When not in use, a small hydraulic cylinder is parked on the 15 mm thick aluminium base of a swivelling yoke, and needs a mount there. Taking the swivel axis and the base's top as datum, the cylinder lies along x at y = 140 mm; its body is 16 mm across, it has an M10 nose 28 mm long in front of a shoulder, and a knurled nut, 19 mm across and 13 mm long, locks it. Its two oil lines, one at the back and one at the side, stay on when it is moved. A clamp lever sweeps a circle of 145 mm radius about the swivel axis, and its underside is 30 mm above the base where it crosses the cylinder. The base ends at x = 106 mm, and an upright's foot begins at y = 198 mm. The mount carries under 100 g plus the twist of fingers, and one is made a year.

The load is trivial, so the room and the fingers decide the shape. A plain aluminium block of 18 × 28 × 30 mm is milled and tapped.

The cylinder's nose is pushed through a plain 11 mm hole in the 18 mm thickness. That leaves 10 mm of its nose for the knurled nut, which alone pulls the shoulder against the block. The hole's axis is 20 mm above the base, and the nose has 0.5 mm of play each way in it, so the nut clears the base by at least 10 mm and can be turned by hand. With an M10 thread in the block, the cylinder itself would have to be turned about 19 times (28 mm of nose at 1.5 mm a turn) to park it, which would wind up its oil lines.

Centred at x = 88 mm, the block's nearest corner is 149 mm from the swivel axis, outside the lever's circle, and its far face is 9 mm inside the base's edge. The cylinder does reach into that circle, but its top is at most 28.5 mm above the base with that play, 1.5 mm lower than the lever's underside.

Two M4 threads in the underside, 16 mm apart, take screws from beneath the base. They leave the top free of heads, and keep the block from turning when the nut is tightened.

CAD program (CadQuery, mm):

```python
"""Slave holder. The origin is the middle of its underside, which stands on the base at x = 88, y = 140 from the swivel axis."""

import cadquery as cq

PITCH = {3: 0.5, 4: 0.7, 5: 0.8, 6: 1, 8: 1.25, 10: 1.5, 12: 1.75, 16: 2}
HOLDER, HOLDER_AXIS = (18, 28, 30), 20


def tapped(workplane, points, d, depth):
    """Blind threads, with two pitches of tap drill under them."""
    pitch = PITCH[d]
    return (
        workplane
        .pushPoints(points).hole(d, depth)
        .pushPoints(points).hole(d - pitch, depth + 2 * pitch)
    )


HOLDER_SCREWS = [(0, side * 8) for side in (-1, 1)]

holder = (
    cq.Workplane("XY")
    .box(*HOLDER, centered=(True, True, False))
    .faces(">X").workplane(origin=(0, 0, HOLDER_AXIS))
    .hole(11)  # clears the cylinder's M10 nose, so that only the nut is turned
)
holder = tapped(holder.faces("<Z").workplane(origin=(0, 0, 0)), HOLDER_SCREWS, 4, 12)

result = holder
```
